It covers one end of a servo motor's stator stack, under the coils. Datum: the stack's end face and the shaft axis, a tooth on +x; mm.

- Twelve teeth, 7 wide, from 27.25 to 40 out; slots open 3.5 into a 52 bore that stays free.
- Holes of 2.5 at radius 42.3, at 0°, 120° and 240°. Housing pins reach in to radius 43.15 at −x.
- Slot liners, 0.25 thick, stand 2.5 out of the stack and must not slide.
- Each tooth gets 28 tight turns of 1.157 wire, at 230 V and up to 140 °C.
- Two rings, 2 and 1.6 thick, rest on the part at height 12.1. Their 3.2 wide notches run parallel to the radii at 0°, 90° and 210°, 7 to the clockwise side, open outward from 39.9. They must fit one way only.
- Resin must flow out to the housing, bore 89.
- 16,000 a year.

Hot, tightly wound wire needs a stiff plastic that creeps little, so I mould this in PPS-GF40.

The base is 2.7 mm thick and repeats the stack's slots. The 2.5 mm liner ends stand inside it, and the ledge above keeps them from sliding.

Over each tooth the part rises to a half-round back of 3.75 mm radius, equal to half a tooth plus liner, so the wire bends smoothly into the slot. The backs are hollow beneath, which avoids thick plastic. A guard 9.3 mm high holds the turns off the bore. An outer wall 12.1 mm high holds them in and carries the rings; gaps at its twelve corners let resin through.

Three tabs, 3 mm wide and 3.6 mm high, enter the notches and reach through both rings. Their uneven spacing allows one position. Three tapered pegs find the stack's holes, and the 88.4 mm outside clears the housing.

CAD program (CadQuery, mm):

```python
"""Winding insulator."""

import math
import cadquery as cq

SQUARE = 98.3
AXIS_H = SQUARE / 2
BORE_D = 90
STATOR_PIN_D = 4
STATOR_PIN_L = 6
TEETH = 12
STATOR_D, STATOR_BORE = BORE_D + 0.18, 52  # a shrink fit that stays tight to 195 C
STATOR_NOTCH_W, STATOR_NOTCH_R = STATOR_PIN_D + 0.1, AXIS_H - STATOR_PIN_L - 0.15  # behind a tooth, for the housing's pins
TOOTH_W, TIP_X, YOKE_X, SLOT_OPENING, SLOT_CORNER = 7, 27.25, 40, 3.5, 0.5  # the opening is three wires wide
PEG_R, PEG_HOLE, PEGS = 42.3, 2.5, 3
LINER_T = 0.25
LINER_PROUD = 2.5
BASE_PLATE = LINER_PROUD + 0.2  # of the insulator; the ledge above it keeps the liner in place
CORE_HALF = TOOTH_W / 2 + LINER_T
INSULATOR_D, INSULATOR_WALL, INSULATOR_H, GUARD_H, GUARD_W = 88.4, 1.5, 12.1, 9.3, 10
TAB_W, TAB_ACROSS, TAB_ANGLES = 3, -7, (0, 90, 210)  # unevenly spaced, so that carrier and board go on one way only
CARRIER_T = 2
BOARD_T = 1.6


def lean(height, degrees):
    """How far a drafted wall leans over its height."""
    return height * math.tan(math.radians(degrees))


def polar(radius, degrees):
    return radius * math.cos(math.radians(degrees)), radius * math.sin(math.radians(degrees))


def turned(point, degrees):
    """A point (x, y, ...) turned about the origin."""
    c, s = polar(1, degrees)
    return (point[0] * c - point[1] * s, point[0] * s + point[1] * c, *point[2:])


def prism(points, height):
    """A straight prism through points (x, y) or (x, y, corner radius)."""
    body = cq.Workplane("XY").polyline([p[:2] for p in points]).close().extrude(height)
    for x, y, radius in [p for p in points if len(p) > 2]:
        body = body.edges(cq.selectors.NearestToPointSelector((x, y, height / 2))).fillet(radius)
    return body


def around(body, count, start=0):
    """Copies of a body, evenly spaced about the Z axis."""
    return cq.Compound.makeCompound(
        [body.rotate((0, 0, 0), (0, 0, 1), start + i * 360 / count).val() for i in range(count)]
    )


def slot_side():
    """One flank of a slot, from the tooth's tip along the tooth to the middle of the slot's bottom, on a tooth that lies along X."""
    flank, corner = TOOTH_W / 2, SLOT_CORNER + LINER_T
    return [(TIP_X, flank, corner), (YOKE_X, flank, corner), (YOKE_X, lean(YOKE_X, 180 / TEETH))]


def across_slot(points):
    """The points of one flank, followed by their mirror image on the next tooth."""
    return points + [turned((x, -y, *r), 360 / TEETH) for x, y, *r in points[-2::-1]]


def slot_outline():
    """A slot with its opening, which runs on into the bore."""
    edge = lambda x: (x, lean(x, 180 / TEETH) - SLOT_OPENING / 2 / math.cos(math.pi / TEETH))
    return across_slot([edge(STATOR_BORE / 2 - 2), edge(TIP_X), *slot_side()])


def stator_notch(play=0.0):
    """The notch that slides over the housing's pins."""
    half, floor, out = STATOR_NOTCH_W / 2 + play, STATOR_NOTCH_R - play, STATOR_D / 2 + 0.5
    return [(-out, half), (-out, -half), (-floor, -half, 0.3), (-floor, half, 0.3)]


def wall_corners(apothem):
    """The corners of a polygon with a flat behind each tooth."""
    radius = apothem / math.cos(math.pi / TEETH)
    return [polar(radius, (i + 0.5) * 360 / TEETH) for i in range(TEETH)]


def drafted_polygon(apothem, top_apothem, height):
    """A polygonal block on the ledge, with a flat behind each tooth."""
    return (
        cq.Workplane("XY", origin=(0, 0, BASE_PLATE))
        .polyline(wall_corners(apothem))
        .close()
        .workplane(offset=height)
        .polyline(wall_corners(top_apothem))
        .close()
        .loft(ruled=True)
    )


def make_winding_insulator():
    """Covers one end of the stack. Its base has the lamination's slots, and the liners stand in them. Above their ends
    come a round back on each tooth, a guard at the bore, and a wall whose tabs place the lead carrier and the board."""
    inner, outer = TIP_X + LINER_T, YOKE_X - LINER_T
    wall_h = INSULATOR_H - BASE_PLATE
    tooth = (
        cq.Workplane("YZ", origin=(inner - 0.4, 0, BASE_PLATE))
        .moveTo(-CORE_HALF, 0)
        .threePointArc((0, CORE_HALF), (CORE_HALF, 0))
        .close()
        .extrude(outer - inner + 0.8)
    )
    guard_r = STATOR_BORE / 2 + 0.2
    guard_x = math.sqrt(guard_r**2 - (GUARD_W / 2) ** 2)
    guard = (
        cq.Workplane("XY", origin=(0, 0, BASE_PLATE))
        .moveTo(guard_x, -GUARD_W / 2)
        .lineTo(inner, -GUARD_W / 2)
        .lineTo(inner, GUARD_W / 2)
        .lineTo(guard_x, GUARD_W / 2)
        .threePointArc((guard_r, 0), (guard_x, -GUARD_W / 2))
        .close()
        .extrude(GUARD_H - BASE_PLATE, taper=0.6)
    )
    tooth = tooth.union(guard)

    hollow = CORE_HALF - INSULATOR_WALL
    length = outer - inner
    core = (
        cq.Workplane("XY", origin=((inner + outer) / 2, 0, 0))
        .rect(length - 2 * 0.3, 2 * hollow)
        .workplane(offset=BASE_PLATE)
        .rect(length - 2 * 0.4, 2 * (hollow - 0.1))
        .workplane(offset=hollow - 0.2)
        .rect(length - 2 * 0.6, 2 * 0.9)
        .loft(ruled=True)
    )

    insulator = (
        cq.Workplane("XY")
        .circle(INSULATOR_D / 2)
        .circle(STATOR_BORE / 2 + 0.2)
        .extrude(BASE_PLATE)
        .cut(around(prism(slot_outline(), BASE_PLATE), TEETH))
        .cut(prism(stator_notch(0.2), BASE_PLATE))
    )

    wall_r, draft = YOKE_X + INSULATOR_WALL + 0.1, lean(wall_h, 0.7)
    wall = drafted_polygon(wall_r, wall_r - draft, wall_h).cut(drafted_polygon(outer, outer + draft, wall_h))
    # gaps through which the resin reaches the housing
    gap_top = 1.5 + lean(INSULATOR_H / 2, 2)
    gap = (
        cq.Workplane("YZ", origin=(outer - 1, 0, 0))
        .polyline([(-1.5, INSULATOR_H / 2), (1.5, INSULATOR_H / 2), (gap_top, INSULATOR_H), (-gap_top, INSULATOR_H)])
        .close()
        .extrude(6)
    )
    wall = wall.cut(around(gap, TEETH, 180 / TEETH))

    insulator = insulator.union(wall).union(around(tooth, TEETH)).cut(around(core, TEETH))

    tab_t = INSULATOR_WALL - 0.1
    tab = (
        cq.Workplane("XY", origin=(YOKE_X + tab_t / 2, TAB_ACROSS, INSULATOR_H))
        .placeSketch(cq.Sketch().rect(tab_t, TAB_W).vertices().fillet(0.6))
        .extrude(CARRIER_T + BOARD_T, taper=1)
    )
    for angle in TAB_ANGLES:
        insulator = insulator.union(tab.rotate((0, 0, 0), (0, 0, 1), angle))

    peg = cq.Workplane(
        obj=cq.Solid.makeCone(
            PEG_HOLE / 2 - 0.05, PEG_HOLE / 2 - 0.2, 2, pnt=cq.Vector(PEG_R, 0, 0), dir=cq.Vector(0, 0, -1)
        )
    )
    return insulator.union(around(peg, PEGS))


result = make_winding_insulator()
```
